- Adapter between the last reducer of a robot arm and its tools.
- Tool side: ISO 9409-1-50-4-M6. That means 63 mm outside, a 31.5 mm centring recess, four M6 threads on a 50 mm circle, and a hole for a 6 mm dowel on the same circle, 45° from the threads.
- Reducer side: output 54 mm across to centre on, with twelve M3 threads on a 40 mm circle. One thread is in line with the dowel.
- A 24 mm hollow shaft turns inside the output and stands 1 mm proud of it.
- The tool lies flat on the flange, so nothing may stand above that face.
- A dot on the link before the reducer marks the joint's zero. Its mate is a dot in the flange's rim, 70° anticlockwise from the dowel as seen from the tool.
- Loads: 43 N m bending at the reducer, 24 N m twist with peaks of 54 N m.
- Used outdoors, with frequent tool changes. 100 a year.

Two round patterns sit back to back, so the flange is turned from 6061-T6 bar on both sides, then drilled and tapped. Anodising protects the face from tool changes.

The patterns collide in one place. The dowel hole is only 5 mm from the M3 position in line with it. I leave out that screw and the other three at right angles, and keep eight. The 54 N m peak twist is then 338 N a screw, which their clamping carries as friction. At a friction of 0.15 that takes 2.3 kN a screw, so they must be class 12.9: tightened to 2 N m, each clamps with about 3.3 kN.

Height comes from the M6 threads. They need 11 mm of thread and 3 mm of run-out, and with 3 mm of metal below them the flange stands 17 mm above the output. A 3 mm rim centres it there.

Counterbores sink the M3 heads well below the tool's face and leave 6.3 mm to clamp. The 27 mm bore clears the turning shaft by 1.5 mm.

CAD program (FreeCAD, mm):

```python
"""Tool flange."""

import math

import FreeCAD as App
import Part
from FreeCAD import Vector


def sin(degrees):
    return math.sin(math.radians(degrees))


def cos(degrees):
    return math.cos(math.radians(degrees))


def ring(d, count, start=0):
    """Points on a bolt circle."""
    return [(d / 2 * cos(start + 360 * k / count), d / 2 * sin(start + 360 * k / count)) for k in range(count)]


CLEAR = {3: 3.4, 4: 4.5, 5: 5.5, 6: 6.6, 8: 9, 10: 11}  # clearance holes
PITCH = {3: 0.5, 4: 0.7, 5: 0.8, 6: 1, 8: 1.25, 10: 1.5}
COUNTERBORE = {3: 5.8, 4: 7.5, 5: 9.5, 6: 11, 8: 15}
WITNESS_D, WITNESS_DEPTH = 2.5, 1.5  # a dot on each link of an arm joint; the two meet at its zero
PILOT = 3

HAND_OUT_D = 54
HAND_OUT_BOLTS = (40, 12, 3)  # circle, count, thread
HAND_SHAFT_D = 24
TURN_ANGLE = 110
FLANGE_D, FLANGE_H, FLANGE_PCD, FLANGE_RECESS, FLANGE_GRIP = 63, 17, 50, 31.5, 6.3  # ISO 9409-1-50-4-M6
FLANGE_SCREWS = [p for k, p in enumerate(ring(*HAND_OUT_BOLTS[:2])) if k % 3]


def disc(d, z0, z1, at=(0, 0)):
    """A round step or bore between two heights."""
    return Part.makeCylinder(d / 2, abs(z1 - z0), Vector(at[0], at[1], min(z0, z1)))


def drill(shape, z, points, d, depth):
    """Holes that go in from a plane."""
    return shape.cut([disc(d, z - depth, z, p) for p in points])


def tap_blind(shape, z, points, d, depth):
    shape = drill(shape, z, points, d, depth)
    return drill(shape, z, points, d - PITCH[d], depth + 3 * PITCH[d])


def witness(shape, radius, angle, z):
    """A zero mark in a rim."""
    out = Vector(cos(angle), sin(angle), 0)
    base = out * (radius - WITNESS_DEPTH) + Vector(0, 0, z)
    return shape.cut(Part.makeCylinder(WITNESS_D / 2, WITNESS_DEPTH + 1, base, out))


def break_rims(shape, size, *rims):
    """Chamfers the circles given as (diameter, height)."""
    circles = [e for e in shape.Edges if isinstance(e.Curve, Part.Circle)]
    return shape.makeChamfer(size, [e for e in circles if any(abs(2 * e.Curve.Radius - d) < 1e-3 and abs(e.Curve.Center.z - z) < 1e-3 for d, z in rims)])


flange = disc(FLANGE_D, -PILOT, FLANGE_H)
flange = flange.cut(disc(HAND_OUT_D + 0.04, -PILOT, 0))
flange = flange.cut(disc(HAND_SHAFT_D + 3, 0, FLANGE_H))
flange = flange.cut(disc(FLANGE_RECESS, FLANGE_H - 6, FLANGE_H))
flange = break_rims(flange, 0.5, (FLANGE_D, FLANGE_H), (FLANGE_D, -PILOT), (FLANGE_RECESS, FLANGE_H), (HAND_OUT_D + 0.04, -PILOT))
flange = flange.cut([disc(CLEAR[3], 0, FLANGE_H, p) for p in FLANGE_SCREWS])
flange = flange.cut([disc(COUNTERBORE[3], FLANGE_GRIP, FLANGE_H, p) for p in FLANGE_SCREWS])
flange = tap_blind(flange, FLANGE_H, ring(FLANGE_PCD, 4, 45), 6, 11)
flange = drill(flange, FLANGE_H, [(FLANGE_PCD / 2, 0)], 6, 8)
flange = witness(flange, FLANGE_D / 2, 180 - TURN_ANGLE, PILOT)

result = flange
Part.show(result)
```
